Design the fixed axle on which a rope drum and its bevel gear turn, inside a robot's forearm.

All positions run along the axle from the middle of the aluminium bracket that carries it at one end only. The bracket is 15 mm thick, so its face is at 7.5 mm.
- 13.5 to 21.5 mm: needle bearing, 6 mm bore, its needles running straight on the axle.
- 27 to 31 mm: ball bearing, 5 mm bore.
- 31 to 34.7 mm: a guard with 5.02 mm bore, which must be clamped against that bearing's inner ring.

The ropes pull square to the axle with 280 N, at worst at 25 mm. At the bracket's face the gear adds a moment of 2.0 N m in the ropes' plane and 2.2 N m square to it.

The fitter reaches the axle only from its free end. 20 a year.

A cantilever lives or dies at its root. At the bracket's face the ropes give 280 N × 17.5 mm = 4.9 N m, and with the gear it is 7.2 N m. On 6 mm that makes about 340 MPa, so the axle is steel. The needles also need a hard race; 16MnCr5, case-hardened there, gives that over a tough core.

The root must not bend a thread. A 6 mm pilot therefore sits 6 mm deep in the bracket, and an M5 thread beyond it only pulls. A hexagon 9 mm across flats and 3 mm high seats on the bracket's face, and a socket tightens it from the free end.

Where the hexagon meets pilot and journal, sharp corners could raise the 340 MPa two- to threefold and crack in the quench. Both corners therefore have a 0.5 mm radius, which holds the rise to about 1.8 times. The bracket's designer is asked for a 0.6 mm chamfer at the mouth of the bore to clear it: on a sharp mouth the hexagon wouldn't seat.

The needle journal is 5.995 mm. At 27 mm it steps down to 5.006 mm, which stops the ball bearing's inner ring and fits it snugly. The axle must end short of the guard's face, so that a screw in its M3 end thread clamps guard and ring, and not the axle. A standard bearing's ring may be 0.12 mm narrower than its 4 mm: if the axle ended only 0.05 mm short, the screw could then seat on it and leave both 0.07 mm loose. The axle therefore ends 0.3 mm short, at 34.4 mm, and 0.18 mm of that is left with the narrowest ring.

CAD program (CadQuery, mm):

```python
"""Drum axle."""

import math
import cadquery as cq

LEAD_IN = 0.3
RELIEF_W = {3: 1.1, 5: 1.6}  # thread reliefs
PILOT_NEEDLES = (6, 10, 8)  # HK0608
PULLEY_BEARING = (5, 13, 4)  # 695, this drum's ball bearing: bears 430 N, gets 340
SNUG = 0.006
NEEDLE_PLAY = 0.005
CLAMP_GAP = 0.3  # the axle ends this far short of the guard's face, as the ball bearing's ring may be 0.12 mm narrow
PIVOT_THREAD = 4.5
YAW_BRACKET_T = 15
YAW_HUB_Y = 31
AXLE_HEX, AXLE_HEX_L, AXLE_PILOT = 9, 3, 6
AXLE_ROOT = 0.5  # radius on both sides of the hexagon, for the bending and the quench; the bracket's bore needs a 0.6 mm chamfer to clear it
GUARD_Y = (5.5, 34.7)

PILOT_R = (PILOT_NEEDLES[0] - NEEDLE_PLAY) / 2
PULLEY_JOURNAL_R = (PULLEY_BEARING[0] + SNUG) / 2
PIVOT_TAP = PIVOT_THREAD + 1


def threaded_end(d, pitch, shoulder, end):
    """Half section of a thread that hangs from a shoulder, with its relief."""
    core, relief = d / 2 - 0.7 * pitch, shoulder - RELIEF_W[d]
    return [(core, shoulder), (core, relief), (d / 2, relief), (d / 2, end + 0.7 * pitch), (core, end), (0, end)]


YAW_SEAT_Y = YAW_HUB_Y - PULLEY_BEARING[2]
AXLE_HEX_Y = YAW_BRACKET_T / 2
AXLE_END = GUARD_Y[1] - CLAMP_GAP
DRUM_AXLE = [*[(r, -z) for r, z in threaded_end(5, 0.8, AXLE_HEX_Y - AXLE_PILOT, -AXLE_HEX_Y)[::-1]], (PILOT_R, AXLE_PILOT - AXLE_HEX_Y), (PILOT_R, -AXLE_HEX_Y), (AXLE_HEX / 2 + 0.5, -AXLE_HEX_Y),
             (AXLE_HEX / 2 + 0.5, -AXLE_HEX_Y - AXLE_HEX_L), (PILOT_R, -AXLE_HEX_Y - AXLE_HEX_L), (PILOT_R, -YAW_SEAT_Y), (PULLEY_JOURNAL_R, -YAW_SEAT_Y), (PULLEY_JOURNAL_R, LEAD_IN - AXLE_END),
             (PULLEY_JOURNAL_R - 0.2, -AXLE_END), (0, -AXLE_END)]


def make_drum_axle():
    """Piloted in its bracket, and tightened on its hexagon. The bracket's middle is z = 0, and the free end points to -z."""
    hexagon = cq.Workplane("XY").polygon(6, AXLE_HEX / math.cos(math.pi / 6)).extrude(GUARD_Y[1], both=True)
    inside = AXLE_HEX / 2 - 0.5
    roots = cq.selectors.BoxSelector(
        (-inside, -inside, -AXLE_HEX_Y - AXLE_HEX_L - 0.5),
        (inside, inside, -AXLE_HEX_Y + 0.5),
        boundingbox=True,
    )
    return (
        cq.Workplane("XZ")
        .polyline(DRUM_AXLE)
        .close()
        .revolve(360, (0, 0, 0), (0, 1, 0))
        .intersect(hexagon)
        .edges(roots)
        .fillet(AXLE_ROOT)
        .faces("<Z")
        .workplane(origin=(0, 0, 0))
        .hole(3, PIVOT_TAP)  # M3
    )


result = make_drum_axle()
```
